Four of these carry the phases and neutral of a 16 A, 400 V industrial plug, so 80,000 are needed a year. Each joins one core of the lead to a contact in the wall socket.

Along the pin's axis, from the mouth of the plug at z = 0:
- Contact part 5 mm across, by the standard. It must not stand out of the mouth.
- It passes a 5.16 mm hole in a plastic floor from z = 37 to 40.
- Behind the floor is a pocket of 9.7 mm, closed at z = 56 by a plate with a 6 mm hole in line. The pin must be held both ways between floor and plate.
- The pocket's wall has a 6 mm wide slot on one side for reaching the wire joint.
- The core is 2.5 mm² stranded copper in a ferrule, arriving through the plate, joined by hand with ordinary tools.
- Damp air, thousands of insertions.

The pin is a 5 mm shank with a thick head. The shank has 19.6 mm² of brass, so 16 A means 0.8 A/mm², and heat will come from the joints, not the metal.

The head is 9.5 mm across and runs from z = 40 to 56. Its shoulder bears on the floor when the plug is pulled out, and its end on the plate when it is pushed in. A 3.5 mm bore, 10 mm deep, takes the ferrule. An M3 hole crosses into it at z = 51.5, facing the slot. The head leaves 3 mm of wall there, six turns of thread, enough for a terminal screw without a separate nut.

The tip starts at z = 0.5, just inside the mouth, with a 2 mm radius to find the contact. C360 brass turns and taps cleanly at this volume. Nickel plating guards against tarnish and wear.

CAD program (OpenSCAD, mm):

```openscad
// Line pin.

$fn = 96;

eps = 0.01;

PIN_D = 5;
// start and radius of the tip
PIN_TIP = 0.5;
PIN_NOSE = 2;
// the terminal head
HEAD_Z = 40;
HEAD_END = 56;
HEAD_D = 9.5;
WIRE_BORE = 3.5;
WIRE_DEPTH = 10;
TERMINAL_Z = 51.5;

// The pin and its head, with a rounded nose.
module pin_body() {
    nose = [for (a = [-90 : 3.75 : 0])
        [PIN_D / 2 - PIN_NOSE + PIN_NOSE * cos(a), PIN_TIP + PIN_NOSE + PIN_NOSE * sin(a)]];

    rotate_extrude()
        polygon(concat(
            [[0, PIN_TIP]],
            nose,
            [
                [PIN_D / 2, HEAD_Z],
                [HEAD_D / 2, HEAD_Z],
                [HEAD_D / 2, HEAD_END],
                [0, HEAD_END]
            ]
        ));
}

difference() {
    pin_body();

    translate([0, 0, HEAD_END - WIRE_DEPTH])
        cylinder(d = WIRE_BORE, h = WIRE_DEPTH + eps);

    // M3 for the terminal screw
    translate([0, 0, TERMINAL_Z])
        rotate([90, 0, 90])
            cylinder(r = 1.5, h = HEAD_D);
}
```
